Two cam stacks turn side by side in the open front of a wooden automaton, and each has a middle cam that does no work but should show its motion clearly from the front. It is pressed from the front onto a 10 mm seat with a straight knurl 0.1 mm high and a flat 0.9 mm deep, whose end sets its rear face. Above the axis a fixed ring hangs down to 23.6 mm, in the same plane the other stack's cam turns 48.5 mm away, and the floor is 29 mm below. The toy is cranked both ways at about 60 rpm, in damp and dry rooms, and 6,000 cams are needed a year.

With no follower to lift, the outline only has to be lively and clear its neighbours. The hanging ring is the tightest limit, at 23.6 mm. The main lobe has a radius of 22 mm and passes about 1.5 mm under it. Two such lobes together reach 44 mm, so the neighbouring cams, 48.5 mm apart, can't meet at any timing.

A second, lower lobe of 18.5 mm follows after a dip to 13.5 mm. The uneven pair shows which way the stack is turning. The smallest radius is 12.5 mm, which leaves more than 7 mm of wood round the bore.

I laser-cut it from 3 mm plywood, which holds such a curve without tooling and stays flat enough to run true. The D-shaped bore is 0.1 mm smaller than its seat, so the cam presses on and turns with the axle. The seat's knurl bites into the plywood and keeps the grip where the laser's cut comes out wide.

The model, in build123d:

```python
"""Middle cam."""

import math
from build123d import *

T = 3
GRIP = 0.1  # a pressed bore is this much smaller than its shaft
FLAT = 0.9  # depth of the driving flats


def polar(r, degrees, about=(0, 0)):
    return about[0] + r * math.cos(math.radians(degrees)), about[1] + r * math.sin(math.radians(degrees))


HUB_D = 10
MIDDLE_CAM = ((7, 17.5), (24, 20.5), (40, 22), (55, 22), (67, 21), (78, 17.5), (91, 13.5), (106, 16), (128, 18), (146, 18.5), (168, 18),
              (200, 15.5), (245, 14), (287, 14.5), (320, 12.5), (345, 13.5))


def keyed_bore(d):
    """A D-shaped hole that is pressed onto a shaft's flat."""
    r = (d - GRIP) / 2
    chord = math.sqrt(r**2 - (r - FLAT) ** 2)
    with BuildLine(mode=Mode.PRIVATE) as rim:
        ThreePointArc((chord, FLAT - r), (0, r), (-chord, FLAT - r))
        Line((-chord, FLAT - r), (chord, FLAT - r))
    make_face(rim.edges(), mode=Mode.SUBTRACT)


def lobed_disc(table):
    with BuildLine(mode=Mode.PRIVATE) as rim:
        Spline(*[polar(r, angle) for angle, r in table], periodic=True)
    make_face(rim.edges())


table = MIDDLE_CAM
shaft_d = HUB_D
thickness = T

with BuildPart() as plate:
    with BuildSketch():
        lobed_disc(table)
        keyed_bore(shaft_d)
    extrude(amount=thickness)

result = plate.part
```
